- Encloses the lifting drive in a machine's moving head; taken off for service. 200 a year.
- Datum: X0 mid-head; Y0 at the back plate's rear face, Y forward; Z0 at its lower edge.
- Back plate: X±59, Y0 to Y12, up to Z209, M3 threads in both edges at Y6, Z9/33/94/189. Top plate: X±59, Z209 to Z219.
- Inside: motor to Z275, hose to Y110. A slide up to 98 wide moves up and down inside and hangs out below.
- The screwdriver's arm, 50 wide, crosses the front. Between Y103 and Y125 it rises to Z35 at most; before and behind that it rises higher.
- On the left side: 5 mm cable at Y81, Z239; M12 hose union at Y101, Z191; two M3 hose clips at Y102, Z254/269.
- A hood of the same outline continues behind Y0, up to Z279.

The arm leaves only one place for the front wall: in its 22 mm low stretch. The front stands at Y116, 9 mm behind the arm's forward part and 12 mm in front of the rear part.

A notch 66 mm wide and 37 mm high in the lower edge lets the arm rise through it, with 8 mm at each side and 2 mm above.

The rest is a box of 1 mm DC01, laser-cut, bent and powder-coated: 120 mm wide, 279 mm high and 116 mm deep. The back is open so that it fits round the plates, and the bottom is open for the slide. Its top clears the motor by 3 mm and lines up with the hood.

Four M3 screws a side go into the back plate's edges through 3.8 mm holes, which allow for the bends. The left side has a 10 mm hole for the cable's grommet, 12.3 mm for the union, and two 4.2 mm holes for clinch nuts behind the hose clips.

CAD program (CadQuery, mm):

```python
"""Head cover. Origin mid-head at the lower front edge, y to the rear: the brief's Y is 116 - y.
The places among the constants count from the machine's origin; here() shifts them to this one."""

import math

import cadquery as cq


def grid(xs, ys):
    return [(x, y) for x in xs for y in ys]


def shifted(points, dx, dy):
    return [(x + dx, y + dy) for x, y in points]


COVER_HOLE = {3: 3.8, 4: 5}  # coarse clearance, for holes across a bend
CLINCH_HOLE = {3: 4.2, 4: 5.4}
COVER_T = 1
EDGE_BREAK = 0.25  # on the cut edges of the outer panels, brushed in the flat
HEAD_HALF = 60
HEAD_FRONT = 370
HEAD_BACK = 486
HEAD_Z = (403, 682)
NOTCH = (66, 37)
INNER_HALF = HEAD_HALF - COVER_T
Z_FACE = 474
BACK_PLATE_Y = (Z_FACE + HEAD_BACK) / 2
HEAD_COVER_SCREWS = grid([BACK_PLATE_Y], (412, 436, 497, 592))
GROMMET_AT, BULKHEAD_AT, CLIPS = (405, 642), (385, 594), grid([384], (672, 657))
GROMMET_HOLE = 10


def symmetric(half):
    """A whole outline from its right half."""
    return half + [(-x, y) for x, y in reversed(half)]


def drills(points, d, depth):
    """Cylinders that enter the left side at points (y, z)."""
    return cq.Workplane("YZ", origin=(-HEAD_HALF, 0, 0)).pushPoints(points).circle(d / 2).extrude(depth)


def flange(plane, length, height, t):
    """A square bend and its leg. The plane's origin is on the outside corner line, which runs along its normal;
    the parent face lies along its x, the leg along its y."""
    inner = 2 * t - t * math.sqrt(0.5)
    outer = 2 * t - 2 * t * math.sqrt(0.5)
    return (
        cq.Workplane(plane)
        .moveTo(2 * t, 0)
        .lineTo(2 * t, t)
        .threePointArc((inner, inner), (t, 2 * t))
        .lineTo(t, height)
        .lineTo(0, height)
        .lineTo(0, 2 * t)
        .threePointArc((outer, outer), (2 * t, 0))
        .close()
        .extrude(length)
    )


def break_edges(panel, t, size):
    """Chamfers the cut edges that a panel has so far, on both faces, up to the bends' reliefs."""
    body = panel.val()
    wedges = []
    for edge in body.Edges():
        corner = edge.startPoint()
        a, b = (face.normalAt(corner).normalized() for face in edge.ancestors(body, "Face").Faces())
        if abs(a.dot(b)) < 0.1 and edge.Length() > 3 * t:
            section = cq.Wire.makePolygon([corner, corner - a * size, corner - b * size], close=True)
            wedges.append(cq.Solid.sweep(cq.Face.makeFromWires(section), edge))
    return cq.Workplane(obj=body.cut(*wedges)).clean()


BEND = 2 * COVER_T
RELIEF = 1

t, height, depth = COVER_T, HEAD_Z[1] - HEAD_Z[0], HEAD_BACK - HEAD_FRONT


def here(points):
    return shifted(points, -HEAD_FRONT, -HEAD_Z[0])


front = (
    cq.Workplane("XZ", origin=(0, t, 0))
    .polyline(symmetric([(NOTCH[0] / 2, NOTCH[1]), (NOTCH[0] / 2, 0), (HEAD_HALF - BEND, 0), (HEAD_HALF - BEND, height - BEND)]))
    .close()
    .extrude(t)
    .edges("|Y")
    .edges(cq.selectors.BoxSelector((-NOTCH[0] / 2 - 1, -1, -1), (NOTCH[0] / 2 + 1, t + 1, NOTCH[1] + 1)))
    .fillet(1)
)

top_bend = cq.Plane(origin=(BEND + RELIEF - HEAD_HALF, 0, height), xDir=(0, 0, -1), normal=(1, 0, 0))
top = flange(top_bend, 2 * (HEAD_HALF - BEND - RELIEF), depth, t).union(
    cq.Workplane("XY", origin=(0, BEND + RELIEF, height - t))
    .box(2 * (INNER_HALF - 0.5), depth - BEND - RELIEF, t, centered=(True, False, False))
)

side_bend = cq.Plane(origin=(-HEAD_HALF, 0, 0), xDir=(1, 0, 0), normal=(0, 0, 1))
side = flange(side_bend, height - BEND - RELIEF, depth, t).union(
    cq.Workplane("XY", origin=(-HEAD_HALF, BEND + RELIEF, height - BEND - RELIEF))
    .box(t, depth - BEND - RELIEF, BEND + RELIEF, centered=False)
)

cover = front.union(top).union(side).union(side.mirror("YZ"))
cover = break_edges(cover, t, EDGE_BREAK)
cover = (
    cover.cut(drills(here(HEAD_COVER_SCREWS), COVER_HOLE[3], 2 * HEAD_HALF))
    .cut(drills(here(CLIPS), CLINCH_HOLE[3], t))
    .cut(drills(here([GROMMET_AT]), GROMMET_HOLE, t))
    .cut(drills(here([BULKHEAD_AT]), 12.3, t))
)

result = cover
```
